- Raises and lowers one pipetting probe. 1,600 a year.
- Datum: foot and middle of the fixed guide, with the probe at its reference height. From there it travels 66 mm up and 140 mm down.
- Guide: 156 mm tall and 9 mm thick, with a channel of 12.1 x 6.1 mm. The next guide touches it.
- Pinion: module 0.8, 32 teeth, axis 18 mm beside the channel's middle. Its height is 42, 66, 90 or 114 mm, depending on the probe; one part must suit all.
- Probe block below: a pocket 12.1 mm wide and 19 mm deep, open at front and back, with its floor at z = -85 mm. Its holes for an M3 screw (z = -75.5 mm) and two 2 mm dowels (z = -82 and -69 mm) run crosswise; on four of the eight probes they meet the rack's toothed side, on the other four its plain side.
- Inductive switch, range 1 mm, on the side away from the pinion: z = 78 mm, face 6.4 mm from the middle. It must change state at 55 mm up and stay so to the top.
- The guide's top face must end the downward travel.
- A tip takes 20 N to seat; the motor can give 31 N.

One bar does four jobs here: drive, slide, home signal and lower stop. It is sawn and milled from C45, 12 x 6 mm. The 6 mm leaves the 9 mm guide about 1.45 mm on either side of the channel.

Over the four pinion heights and the whole travel, the mesh wanders from z = 42 - 66 = -24 to 114 + 140 = 254 mm. Teeth from -45 to 264 mm cover that, so all eight racks are alike.

The foot stands on the pocket's floor, which takes the seating force directly. The pocket is open at front and back, so two 2 mm dowels beside the M3 screw keep the block from tilting.

A notch 1.5 mm deep widens the switch's air gap from 0.4 to 1.9 mm, beyond its range. It runs from z = 8 to 23 mm, so its upper edge reaches the switch at 55 mm up. A cross hole at z = 297 mm takes a 2 mm pin, which lands on the guide after 140 mm down.

CAD program (CadQuery, mm):

```python
"""Probe rack."""

import math
import cadquery as cq

PIN_TIGHT = -0.02
MODULE = 0.8
RACK_W = 12
RACK_T = 6
TOOTH = math.pi * MODULE
GUIDE_H = 156
RISE = 66
DIP = 140
HOME = 55
PROBE_H = 42
RACK_SEAT = 23
RACK_DOWELS_Z = (26, 39)
PROBE_Z = -RISE - PROBE_H
RACK_Z, RACK_PIN_Z, RACK_SCREW_Z, RACK_TEETH = PROBE_Z + RACK_SEAT, GUIDE_H + DIP + 1, PROBE_Z + sum(RACK_DOWELS_Z) / 2, range(-18, 106)
RACK_NOTCH = 1.5


def rack_teeth(x, gaps):
    """The outline of a rack's toothed side, upward, with its tips at x."""
    (root, root_x), (tip, tip_x) = [
        (TOOTH / 4 + h * math.tan(math.radians(20)), x + h - MODULE) for h in (-1.25 * MODULE, MODULE)
    ]
    return [
        point
        for at in gaps
        for point in ((tip_x, at - tip), (root_x, at - root), (root_x, at + root), (tip_x, at + tip))
    ]


rack = (
    cq.Workplane("XZ")
    .polyline([
        (-RACK_W / 2, RACK_Z),
        (RACK_W / 2, RACK_Z),
        *rack_teeth(RACK_W / 2, [k * TOOTH for k in RACK_TEETH]),
        (RACK_W / 2, RACK_PIN_Z + 5),
        (-RACK_W / 2, RACK_PIN_Z + 5),
    ])
    .close()
    .extrude(RACK_T / 2, both=True)
)

# from home upward, the switch sees this notch
notch = (
    cq.Workplane("XY", origin=(-RACK_W / 2, 0, GUIDE_H / 2 - RISE - 4))
    .box(2 * RACK_NOTCH, 2 * RACK_T, RISE + 4 - HOME, centered=(True, True, False))
)
rack = rack.cut(notch)

toothed_side = cq.Workplane("YZ", origin=(RACK_W / 2, 0, 0))
rack = rack.copyWorkplane(toothed_side).pushPoints([(0, RACK_SCREW_Z)]).hole(3)
rack = (
    rack.copyWorkplane(toothed_side)
    .pushPoints([(0, RACK_PIN_Z), *((0, PROBE_Z + z) for z in RACK_DOWELS_Z)])
    .hole(2 + PIN_TIGHT)
)

result = rack
```
